This cover dresses the outside of a robot's wheel, which turns at up to 75 rpm outdoors in mud, sun and frost; 600 a year are needed. From the wheel's axis and the outer plane of its rim flange (radius 112 mm), the wheel disc lies 19 mm in, and five M3 threads begin 6 mm behind its face at radius 38, at 36 degrees and every 72 from there. The axle's end stands 5 mm proud of the plane inside radius 14, and five bolt heads of 10 mm at radius 84, at 14 degrees and every 72, should be hidden. The tyre valve, at radius 78 and 36 degrees, ends 3 mm below the plane and must stay within reach, while the tyre's side crosses the plane at radius 118.5.

Six hundred identical covers a year justify one mould, and ABS takes paint and knocks well. The wall is about 2.5 mm, and thinner in the screw bosses and under the grooves. The pry notch in the middle is only for looks, as the cover is one piece, and it lies where knocks land first. Its floor is therefore at 10 mm, which leaves a wall of 1.5 mm; a floor at 9.4 mm would leave just 0.9 mm.

The edge has a radius of 118 mm, so it hides the flange, and it ends 2 mm in front of the flange's plane, which leaves about 2 mm to the tyre. In the plane it would be only 0.5 mm from the tyre's side and would rub, as a pneumatic tyre varies by more than that and bulges under load. The middle domes to 11.5 mm, which leaves 4 mm between its back and the axle's end. Five windows, from about radius 56 to 100, are centred on 36 degrees and every 72 from there, so the valve shows in one of them whichever way the cover is fitted. The paired spokes between them cover the bolt heads.

Five hollow bosses reach down 19 mm to the disc. Their bores are open at the front and widen from 5.8 to 6.5 mm, so an M3 cap screw drops in and the core pulls out. The windows flare outward for the same reason. Moulded bolt heads in the spokes are cored from behind to keep the wall even.

CAD program (FreeCAD, mm):

```python
"""Trim."""

import FreeCAD as App
import Part
from FreeCAD import Vector
import math

CLEAR = {2: 2.4, 3: 3.4, 4: 4.5, 5: 5.5, 6: 6.6, 8: 9}
SHEET = 3
WHEEL_DISC_Z = 58
TRIM_SCREW_R = 38
SPOKES = 5
TRIM_R, TRIM_Z, TRIM_WALL, TRIM_BOLT_R, TRIM_CHANNEL_Z, TRIM_EDGE_Z = 118, 80, 2.5, 44, 5, 2
HUB_END = WHEEL_DISC_Z + SHEET
ORIGIN, X_AXIS, Z_AXIS = Vector(0, 0, 0), Vector(1, 0, 0), Vector(0, 0, 1)


def polar(radius, angle):
    return radius * math.cos(math.radians(angle)), radius * math.sin(math.radians(angle))


def circle_of(radius, count, first=0):
    return [polar(radius, first + 360 * k / count) for k in range(count)]


def around(shapes):
    """Copies of the shapes for every pair of spokes."""
    return [s.rotated(ORIGIN, Z_AXIS, 360 * k / SPOKES) for k in range(SPOKES) for s in shapes]


def outline(points):
    """A closed wire through the points; a third number rounds that corner."""
    area = sum(a[0] * b[1] - a[1] * b[0] for a, b in zip(points, [*points[1:], points[0]]))
    points = points if area > 0 else points[::-1]
    places = [Vector(p[0], p[1], 0) for p in points]
    corners = []
    for k, point in enumerate(points):
        corner = places[k]
        radius = point[2] if len(point) == 3 else 0
        if radius:
            back = (places[k - 1] - corner).normalize()
            ahead = (places[(k + 1) % len(places)] - corner).normalize()
            half = back.getAngle(ahead) / 2
            reach = radius / math.tan(half)
            middle = corner + (back + ahead).normalize() * (radius / math.sin(half) - radius)
            corners.append((corner + back * reach, middle, corner + ahead * reach))
        else:
            corners.append((corner,))
    edges = []
    for corner, following in zip(corners, [*corners[1:], corners[0]]):
        if len(corner) == 3:
            edges.append(Part.Arc(*corner).toShape())
        edges.append(Part.LineSegment(corner[-1], following[0]).toShape())
    return Part.Wire(edges)


def mirrored(half):
    """Both halves of an outline that is symmetric about its first axis."""
    return [*half, *[(p[0], -p[1], *p[2:]) for p in half[::-1]]]


def turned(profile):
    """A round piece, from the (diameter, z) of its half section."""
    wire = outline([(p[0] / 2, *p[1:]) for p in profile]).rotated(ORIGIN, X_AXIS, 90)
    return Part.Face(wire).revolve(ORIGIN, Z_AXIS, 360)


TRIM_SCREWS = circle_of(TRIM_SCREW_R, SPOKES, 180 / SPOKES)
TRIM_FACE = [(0, 11.5), (53, 11), (55.4, 9.6), (55.6, 8.9), (57.2, 8.9), (57.4, 9.5), (104, 9.5), (206, 7.5), (214, 9.5, 4), (231, 8.5, 5), (2 * TRIM_R, TRIM_EDGE_Z), (228, TRIM_EDGE_Z), (228, 0)]  # with the seam round the centre cap; the edge stays clear of the tyre, and only the windows' walls reach down to 0
TRIM_BACK = [(0, 9), (52, 8.5), (55, 7), (104, 7), (207, 5), (215, 7, 2), (227.5, 6.2, 2.5), (2 * (TRIM_R - TRIM_WALL), 0)]
TRIM_BOSS_Z = HUB_END - TRIM_Z
TRIM_BOLT = [(0, TRIM_CHANNEL_Z), (13.4, TRIM_CHANNEL_Z), (12.6, TRIM_CHANNEL_Z + 5, 1.2), (0, TRIM_CHANNEL_Z + 5)]
TRIM_BOLT_SEAM = [(13.6, TRIM_CHANNEL_Z), (13.8, TRIM_CHANNEL_Z - 0.7), (16.2, TRIM_CHANNEL_Z - 0.7), (16.4, TRIM_CHANNEL_Z)]
PRY_R, PRY_ANGLE, PRY_NOTCH = 25, 120, (7, 2.5, 10)  # length, width, floor


def trim_windows(grow):
    """The window between two pairs of spokes and the slot within a pair, both opening outward."""
    window = lambda g: outline([(56 - g, -6 - 0.6 * g, 3 + g), (93.5 + 0.6 * g, -25 - 1.5 * g, 1.5 + g), (100 + g, 0, 60), (93.5 + 0.6 * g, 25 + 1.5 * g, 1.5 + g), (56 - g, 6 + 0.6 * g, 3 + g)])
    gap = lambda g: outline([(x, y, 1 + g) for x, y in mirrored([(62 - g, 7.5 + g), (87 + g, 7.5 + g)])])
    lofted = lambda shape, flare: Part.makeLoft([shape(grow + g).translated(Vector(0, 0, z)) for z, g in ((-1, 0), (13, flare))], True, True)
    return [lofted(window, 3).rotated(ORIGIN, Z_AXIS, 180 / SPOKES), lofted(gap, 1)]


def trim_channel(grow):
    """The sunk strip within a pair of spokes, from the bolt head out to the rim."""
    shape = lambda g: outline(mirrored([(TRIM_BOLT_R - 9 - g, 9 + g, 8.9 + g), (103 + g, 9 + g, 1.5 + g)]))
    return Part.makeLoft([shape(grow + g).translated(Vector(0, 0, z)) for z, g in ((TRIM_CHANNEL_Z - grow, 0), (13, 1.5))], True, True)


def pry_notch():
    """The notch for prying off the centre cap, widening upward by 3 degrees a side."""
    length, width, floor = PRY_NOTCH
    height = 3
    low = width / 2
    high = low + height * math.tan(math.radians(3))
    reach = (length - width) / 2
    section = Part.makePolygon([
        Vector(PRY_R - low, -reach, floor),
        Vector(PRY_R + low, -reach, floor),
        Vector(PRY_R + high, -reach, floor + height),
        Vector(PRY_R - high, -reach, floor + height),
        Vector(PRY_R - low, -reach, floor),
    ])
    middle = Part.Face(section).extrude(Vector(0, 2 * reach, 0))
    end = Part.makeCone(low, high, height, Vector(PRY_R, reach, floor), Z_AXIS, 180)
    other_end = end.rotated(Vector(PRY_R, 0, 0), Z_AXIS, 180)
    return middle.fuse([end, other_end]).removeSplitter().rotated(ORIGIN, Z_AXIS, PRY_ANGLE)


windows, walls = trim_windows(0), trim_windows(TRIM_WALL)
room = turned([*TRIM_BACK, (0, 0)])
room = room.cut(around([*walls, trim_channel(TRIM_WALL)]))

trim = turned([*TRIM_FACE, (0, 0)])
trim = trim.cut(around([*windows, trim_channel(0)]))
trim = trim.cut(room).removeSplitter()

# moulded bolt heads, cored from behind
trim = trim.fuse(around([turned(TRIM_BOLT).translated(Vector(TRIM_BOLT_R, 0, 0))])).removeSplitter()
trim = trim.cut(around([turned(TRIM_BOLT_SEAM).translated(Vector(TRIM_BOLT_R, 0, 0))]))
trim = trim.cut(pry_notch())
trim = trim.cut([Part.makeCone(4.2, 3.8, 5, Vector(x, y, TRIM_CHANNEL_Z - TRIM_WALL)) for x, y in circle_of(TRIM_BOLT_R, SPOKES)])

trim = trim.fuse([Part.makeCone(4.4, 5, 8 - TRIM_BOSS_Z, Vector(x, y, TRIM_BOSS_Z)) for x, y in TRIM_SCREWS]).removeSplitter()
trim = trim.cut([Part.makeCone(2.9, 3.3, 30, Vector(x, y, TRIM_BOSS_Z + TRIM_WALL)) for x, y in TRIM_SCREWS])
trim = trim.cut([Part.makeCylinder(CLEAR[3] / 2, TRIM_WALL, Vector(x, y, TRIM_BOSS_Z)) for x, y in TRIM_SCREWS])

result = trim.removeSplitter()
Part.show(result)
```
